- Function: the free-end hub of a paint roller. It centres the sleeve, turns on a fixed axle and holds five wires and an end cover.
- Datum: the sleeve's free end; distances run inward.
- Sleeve: 38.1 mm bore (±0.1 mm), slid on over this end.
- Cover: seats at 3 mm. Its snap ring reaches 4.5 mm further in: 32 mm bore, 34.2 mm land, 34.9 mm barb with a 45° back that starts 2.5 mm in.
- Axle: 8 mm, chromed, tip at 3.45 mm.
- Washer, 16 x 1.6 mm: bears on this part at 10 mm from the cover side, with a 15 mm retainer behind it.
- Wires: 2.7 mm, on a 13.2 mm radius at 72°, tips at 5 mm, straight to 15 mm, then outward at 8°. They must not turn.
- Up to 50 N radial, 50 N end thrust; no grease; wet paint.
- 100,000 a year.

The crowded spot is the outer end, where wire tips and snap ring share the same depth. The sockets there end in five closed posts, which reach a radius of 15.6 mm. The ring's bore is at 16 mm, so it passes 0.4 mm outside them, and paint can't enter through the sockets.

Polypropylene suits both the dry hub, 8.25 mm at the washer, and the snap groove. The groove has 0.1 mm of room round the barb and a 45° flank, so the rim can spread and strip off its mould.

The skirt is 37.7 mm at its inner edge, which centres a 38.1 mm bore within 0.2 mm, and falls to 37.2 mm at the cover, where the sleeve arrives.

Sockets are 19 mm deep and narrow to 2.6 mm to grip the wires. Slots 9 mm deep hold the leaning part and stop it turning. A 20 mm recess leaves washer and retainer reachable until the cover goes on.

CAD program (CadQuery, mm):

```python
"""Outboard cap. Its open face, z = 0, lies 24 mm in from the sleeve's free end; z points toward that end."""

from math import radians, tan
import cadquery as cq

DRAFT, PIN_DRAFT = 0.7, 0.55
PRESS = 0.1  # interference of the wires
SLEEVE_BORE, SEAT_PLAY = 38.1, 0.4
OUTBOARD_L = 21
WALL, RIB, RING_D, EDGE_R, HUB_PROUD = 2, 1.1, 23, 0.6, 1
WEB_Z, OUTBOARD_DECK, ROOT_R = 12, 14, 0.4  # cross wall inside and outside the ring, from the cap's open face
BEARING_D, HUB_D, RECESS_D = 8.25, 12.5, 20
SEAM = 0.3
PLUG_R, PLUG_NOSE_R, PLUG_L = 17.1, 16.5, 4.5  # the cover's snap ring
BARB, BARB_Z, BARB_ROOM = 0.35, 2.5, 0.1  # only the barb's back bears in its groove
WIRES, WIRE_D, SOCKET_R = 5, 2.7, 13.2
RAMP_ANGLE = 8
SOCKET_DEPTH, SOCKET_LAND, SOCKET_FLOOR, BOSS_D = 19, 2.5, 1.5, 5.2
SLOT_DEPTH = 9  # the ramp wedges in a radial slot, which keeps the bow pointing outward
SLOPE, PIN_SLOPE = tan(radians(DRAFT)), tan(radians(PIN_DRAFT))
SEAT_D, SOCKET_D = SLEEVE_BORE - SEAT_PLAY, WIRE_D - PRESS
RAMP = radians(RAMP_ANGLE)


def around(tool):
    """Copies of a tool at the wire sockets, its x axis pointing outward."""
    return (
        cq.Workplane("XY")
        .polarArray(SOCKET_R, 0, 360, WIRES)
        .eachpoint(lambda loc: tool.val().moved(loc))
    )


def cap_body(skirt, length, slope, deck):
    """Skirt, cross wall, bearing hub and a ribbed ring of wire sockets; the open face lies on z = 0."""
    hub, ring = HUB_D / 2, RING_D / 2
    inside, floor, dish = skirt + slope * deck - WALL, WEB_Z + WALL, deck + WALL
    lean, deep_lean = SLOPE * WEB_Z, SLOPE * deck
    socket, lead = SOCKET_D / 2, SOCKET_DEPTH - SOCKET_LAND
    section = (
        cq.Sketch()
        .polygon([
            (0, -HUB_PROUD), (hub - lean, -HUB_PROUD), (hub, WEB_Z),
            (ring - RIB / 2 - lean, WEB_Z), (ring - RIB / 2, 0), (ring + RIB / 2, 0),
            (ring + RIB / 2 + deep_lean, deck), (inside, deck), (inside + deep_lean, 0),
            (skirt, 0), (skirt + slope * length, length),
            (inside + SLOPE * (length - dish), length), (inside, dish), (0, dish),
            (0, -HUB_PROUD)])
        .vertices(cq.selectors.BoxSelector((1, 1, -1), (2 * skirt, length - 1, 1)))
        .fillet(ROOT_R)
        .reset()
        .vertices(cq.selectors.NearestToPointSelector((skirt, 0, 0)))
        .fillet(EDGE_R)
        .reset()
    )
    cap = cq.Workplane("XZ").placeSketch(section).revolve()

    # Socket bosses, each tied to the skirt and by a rib to the hub, and closed beyond the cross wall
    boss_r, tie, rib_l = BOSS_D / 2, inside + WALL / 4 - SOCKET_R, SOCKET_R - hub + WALL / 2
    rib = cq.Workplane("XY").center(-rib_l / 2, 0).rect(rib_l, RIB).extrude(deck, taper=-DRAFT)
    boss = (
        cq.Workplane("XY")
        .moveTo(0, -boss_r)
        .lineTo(tie, -boss_r)
        .lineTo(tie, boss_r)
        .lineTo(0, boss_r)
        .threePointArc((-boss_r, 0), (0, -boss_r))
        .close()
        .extrude(deck, taper=-DRAFT)
        .union(rib)
    )
    cap = cap.union(around(boss))
    if deck < SOCKET_DEPTH:
        end = (
            cq.Workplane("XY", origin=(0, 0, dish))
            .circle(socket + RIB)
            .extrude(SOCKET_DEPTH + SOCKET_FLOOR - dish, taper=DRAFT)
        )
        cap = cap.union(around(end))

    # Recess for the washer
    recess = (
        cq.Workplane("XY", origin=(0, 0, floor))
        .circle(RECESS_D / 2)
        .extrude(dish - floor, taper=-DRAFT)
        .faces("<Z")
        .edges()
        .fillet(ROOT_R)
    )
    cap = cap.cut(recess)

    # The bearing is closest at the washer; sockets and slots tighten toward their floors
    bearing_l = floor + HUB_PROUD
    bearing = (
        cq.Workplane("XY", origin=(0, 0, -HUB_PROUD))
        .circle(BEARING_D / 2 + PIN_SLOPE * bearing_l)
        .extrude(bearing_l, taper=PIN_DRAFT)
    )
    pin = (
        cq.Workplane("XZ")
        .polyline([
            (0, 0), (socket + PIN_SLOPE * lead, 0), (socket, lead),
            (socket, SOCKET_DEPTH), (0, SOCKET_DEPTH)])
        .close()
        .revolve()
    )
    slot_run = SLOT_DEPTH * tan(RAMP)
    slot = (
        cq.Workplane("XY")
        .center(slot_run / 2, 0)
        .slot2D(slot_run + WIRE_D, WIRE_D)
        .extrude(SLOT_DEPTH, taper=PIN_DRAFT)
    )
    return cap.cut(bearing).cut(around(pin)).cut(around(slot))


def plug(room=0, inner=0):
    """The outside of the cover's snap ring, from z = 0 down: a land, a barb with a 45 degree back, and a long lead-in."""
    crest = -BARB_Z - BARB - room
    return (
        cq.Workplane("XZ")
        .polyline([
            (inner, 0), (inner, -PLUG_L), (PLUG_NOSE_R + room, -PLUG_L),
            (PLUG_R + BARB + room, crest), (PLUG_R, -BARB_Z), (PLUG_R, 0)])
        .close()
        .revolve()
    )


cap = cap_body(SEAT_D / 2, OUTBOARD_L, -SLOPE, OUTBOARD_DECK)
# Groove for the cover's snap ring, which passes outside the sockets' closed ends
cap = cap.cut(plug(BARB_ROOM, PLUG_R - RIB).translate((0, 0, OUTBOARD_L)))
cap = cap.faces(">Z").edges(cq.selectors.RadiusNthSelector(0)).chamfer(SEAM)

result = cap
```
